A rover's deck has a service hatch that must keep rain out of the power electronics below. Design the seal between the hatch's panel and the deck.

- The panel is flat, 280 × 300 mm with 6 mm corner radii. It covers a centred opening of 246 × 266 mm.
- Twelve M4 screws hold it. They go in with threadlocker, into nuts in the deck that are open below. From the panel's centre they lie at (±131, ±47), (±131, ±141) and (±44, ±141).
- Hard spacers, 8 mm across, surround the screws and fix the gap at 1.6 mm.
- Both faces are powder-coated sheet, so they are slightly uneven.
- The hatch is opened for service, and the seal must stay in place on the deck.
- 30 a year.

Soft closed-cell foam suits two thin sheets: it soaks up no water, follows their unevenness and needs little force from the screws. The spacers fix the gap at 1.6 mm, so I choose foam 2.4 mm thick. It is squeezed by a third however hard the screws are tightened.

The gasket is one closed ring, with no joint to leak. It fills the whole 17 mm between opening and panel edge. That width is needed at the screws: the spacers pass through 8.2 mm holes, which leave 3.9 mm of foam on the inside and 4.9 mm outside. The foam can't stop water that creeps down a screw inside its spacer. The threadlocker in the nut does, so it must be renewed each time the hatch is closed.

The foam has an adhesive back and stays on the deck when the panel comes off. It is cut flat from sheet, with no mould to pay for.

The part in build123d (millimetres):

```python
"""Panel gasket."""

from build123d import *

Z = Vector(0, 0, 1)
BOTH = (-1, 1)
CUT = Mode.SUBTRACT
GASKET_T = 2.4
GASKET_SPACER = 8
PANEL_W = 280
PANEL_L = 300
PANEL_LAP = 17
PANEL_SCREWS = [(s * x, e * y) for x, y in ((131, 47), (131, 141), (44, 141)) for s in BOTH for e in BOTH]


def at(point, way):
    """The place at point whose z axis runs along way."""
    return Plane(origin=point, z_dir=way).location


def boss(points, way, d, length, mode=Mode.ADD):
    with Locations(*[at(p, way) for p in points]):
        Cylinder(d / 2, length, align=(Align.CENTER, Align.CENTER, Align.MIN), mode=mode)


def bore(points, way, d, depth):
    boss(points, way, d, depth, CUT)


def level(spots, z=0, about=(0, 0)):
    return [(about[0] + x, about[1] + y, z) for x, y in spots]


def pad(plane, w, h, radius, depth, centre=(0, 0), mode=Mode.ADD):
    """A rectangle with round corners, raised from plane."""
    with BuildSketch(plane) as sketch:
        with Locations(centre):
            RectangleRounded(w, h, radius)
    extrude(sketch.sketch, amount=depth, dir=plane.z_dir, mode=mode)


with BuildPart() as gasket:
    pad(Plane.XY, PANEL_W, PANEL_L, 6, GASKET_T)
    pad(Plane.XY, PANEL_W - 2 * PANEL_LAP, PANEL_L - 2 * PANEL_LAP, 6, GASKET_T, mode=CUT)
    bore(level(PANEL_SCREWS), Z, GASKET_SPACER + 0.2, GASKET_T)

result = gasket.part
```
